- Insulates one end of a motor's stator iron and shapes the coils wound over it.
- Datum: end face of the iron, on the shaft axis.
- Iron: 12 teeth, 18 wide, every 30°; bore 104; slots from radius 54.5 to 74, mouths 3.5 wide.
- Two 4 mm pins stand out 1.8 at radius 75.4, opposite each other on tooth centres.
- Slot liners, 0.5 thick, lie on the tooth flanks and end 4.5 above the iron.
- Coils: 76 turns of 0.9 mm wire, radius 55.5 to 71.3. They rise to 8.2 above the iron at the inner end and 12.4 at the outer.
- At the rear, a lead guard rests 9.5 above the iron, with a 107.4 mm pilot inside.
- Bosses in the housing leave a circle of about 159 mm free around it.
- 400 V, class F (155 °C), varnish.
- 20,000 a year, for both ends.

Class F heat, varnish and winding pull point to PPS-GF40, moulded with its flat face on the iron as the parting.

The base is a 2 mm ring with the iron's slot pattern. Its 105 bore stays 0.5 clear of the stator bore all round. Two 4.2 holes drop over the pins, which end 0.2 below the surface.

Each tooth has two upright guards, 1.6 thick and 17 wide. The inner one is 7.5 high and the outer 11, so both end above the copper beside them. The inner tops, 9.5 above the iron, also form the lead guard's seat.

Two saddle ribs along each tooth are 2.5 high. They lift the wire to the liners' ends at 4.5, and stand 0.1 inside the tooth's flanks to back the liners while the wire is pulled round. Guards and ribs taper 1° to leave the mould.

The part in build123d (millimetres):

```python
"""End insulator."""

from functools import cache
from math import cos, radians, tan
from build123d import *

TEETH, TOOTH_W, STATOR_BORE = 12, 18, 104
SLOT_TOP, SLOT_BOTTOM, SLOT_OPENING, SLOT_R, SLOT_TOP_R, TIP_R = 54.5, 74, 3.5, 1.3, 0.8, 0.3
HALF_PITCH = 180 / TEETH
PIN_D = 4
PIN_R = 75.4
INSULATOR_T, INSULATOR_ID, INSULATOR_OD, PIN_HOLE = 2, 105, 158.4, PIN_D + 0.2
GUARD_T, INNER_GUARD, OUTER_GUARD = 1.6, (17, 7.5), (17, 11)  # width and height
SADDLE_H = 2.5
COIL_IN = 55.5
COIL_OUT = 71.3


def slope(length, angle):
    return length * tan(radians(angle))


def slot_half_width(x):
    """Half the width of the slot between two parallel-sided teeth, x from the axis."""
    return slope(x, HALF_PITCH) - TOOTH_W / 2 / cos(radians(HALF_PITCH))


def slot_corners():
    """One slot on the x axis: (x, y, radius) from the opening round to the opening."""
    half = [(SLOT_TOP, SLOT_OPENING / 2, TIP_R), (SLOT_TOP, slot_half_width(SLOT_TOP), SLOT_TOP_R), (SLOT_BOTTOM, slot_half_width(SLOT_BOTTOM), SLOT_R)]
    mouth = STATOR_BORE / 2 - 2
    return [(mouth, -SLOT_OPENING / 2, 0), *[(x, -y, r) for x, y, r in half], *half[::-1], (mouth, SLOT_OPENING / 2, 0)]


@cache
def slots():
    with BuildSketch() as slot:
        Polygon(*[(x, y) for x, y, _ in slot_corners()], align=None)
        for x, y, r in slot_corners():
            if r:
                fillet(slot.vertices().sort_by_distance((x, y))[0], r)
    with BuildSketch() as pattern:
        with PolarLocations(0, TEETH, HALF_PITCH):
            add(slot.sketch)
    return pattern.sketch


# Sits on the ends of two stack pins. Each coil runs between two guards and over two saddle ribs, which back the liners' ends
inner, outer = COIL_IN - GUARD_T / 2 - 0.1, COIL_OUT + GUARD_T / 2 + 0.1
with BuildPart() as part:
    with BuildSketch():
        Circle(INSULATOR_OD / 2)
        Circle(INSULATOR_ID / 2, mode=Mode.SUBTRACT)
        add(slots(), mode=Mode.SUBTRACT)
        with PolarLocations(PIN_R, 2):
            Circle(PIN_HOLE / 2, mode=Mode.SUBTRACT)
    extrude(amount=INSULATOR_T)
    for r, (width, height) in ((inner, INNER_GUARD), (outer, OUTER_GUARD)):
        with BuildSketch(Plane.XY.offset(INSULATOR_T)):
            with PolarLocations(r, TEETH):
                RectangleRounded(GUARD_T, width, 0.5)
        extrude(amount=height, taper=1)
    with BuildSketch(Plane.XY.offset(INSULATOR_T)):
        with PolarLocations((inner + outer) / 2, TEETH), GridLocations(1, TOOTH_W - GUARD_T - 0.2, 1, 2):
            RectangleRounded(outer - inner - 0.4, GUARD_T, 0.3)
    extrude(amount=SADDLE_H, taper=1)

result = part.part
```
